A sensor box hangs outdoors under a gantry. Fans cool it through a vent in each long side, and driving rain comes in by the same way. Something behind each vent has to catch the water and give it back.

- The vent is 800 x 55 mm, in a wall of 2 mm aluminium 5052 whose flat part is 840 mm wide.
- A filter mat, 820 x 75 x 5 mm, lies against the wall behind the vent, standing level with its lower edge.
- Inside, posts come within 53 mm of the wall, and a solid plate closes the box 122 mm above the vent's lower edge.
- About 185 m³/h passes each vent.
- The part is welded to the wall and painted with it.

Water falls and air can turn a corner, so the part is a pocket that is open at the top and toward the wall. Folded sheet alone would leak into the box at the lower corners: floor and side walls miss each other by 3 mm both ways, which leaves a gap 4 mm wide along the full 25 mm of depth. That is too wide for a plain weld in 2 mm sheet, so an aluminium bar of 5 x 5 x 25 mm fills each corner, welded tight from outside before the pocket goes on the wall. Rain that gets through the filter runs down the back to a floor level with the vent's lower edge and drains out over it.

The pocket is 830 mm wide, 105 mm high and 25 mm deep. The back rises 48 mm above the vent's upper edge, so drops cannot fly straight in. Between its top and the plate above, 19 mm stays open. Over 826 mm of width that is about 160 cm², and 185 m³/h passes it at 3.2 m/s.

At 826 mm inside, the width takes the 820 mm mat with 3 mm to spare each side; at its foot the mat just fits between the corner bars. The depth leaves 28 mm to the posts.

Apart from the two bars, it is laser-cut and folded from 2 mm aluminium 5052, the same sheet as the wall, so the two weld well and neither burns through first.

The part in build123d (millimetres):

```python
"""Vent baffle. A pocket behind the vent, open at the top: its back on z = 0, its floor's underside on y = 0. The vent's lower edge is at y = 2, the wall at z = 25."""

from build123d import *

SHELL_T = 2
BAFFLE = (830, 105, 25)
Z = Vector(0, 0, 1)


def folded(points, t, r, length, plane=Plane.XZ):
    """Sheet of thickness t that lies left of the line through the points, bent at inner radius r, and drawn both ways from the plane."""
    line = [Vector(*p) for p in points]
    ways = [(b - a).normalized() for a, b in zip(line, line[1:])]
    normals = [Z.cross(way) for way in ways]
    other = [p + (a + b) * t / (1 + a.dot(b)) for p, a, b in zip(line, normals[:1] + normals, normals + normals[-1:])]
    with BuildPart() as sheet:
        with BuildSketch(plane) as section:
            Polygon(*(other + line[::-1])[::-1], align=None)
            for k in range(1, len(line) - 1):
                outer, inner = (line[k], other[k]) if ways[k - 1].cross(ways[k]).Z > 0 else (other[k], line[k])
                fillet(section.vertices().sort_by_distance(outer)[0], r + t)
                fillet(section.vertices().sort_by_distance(inner)[0], r)
        extrude(amount=length / 2, both=True)
    return sheet.part


(w, h, depth), t = BAFFLE, SHELL_T
with BuildPart() as baffle:
    add(folded([(0, depth), (0, 0), (h, 0)], t, t, w - 5 * t, Plane.YZ))
    add(folded([(-w / 2, depth), (-w / 2, 0), (w / 2, 0), (w / 2, depth)], t, t, h - 2.5 * t, Plane.XZ.offset(-(h + 2.5 * t) / 2)))
    with Locations(*[(side * (w - 2.5 * t) / 2, 0, 0) for side in (-1, 1)]):  # bars of 5 x 5, welded into the lower corners that the folds leave open
        Box(2.5 * t, 2.5 * t, depth, align=(Align.CENTER, Align.MIN, Align.MIN))

result = baffle.part
```
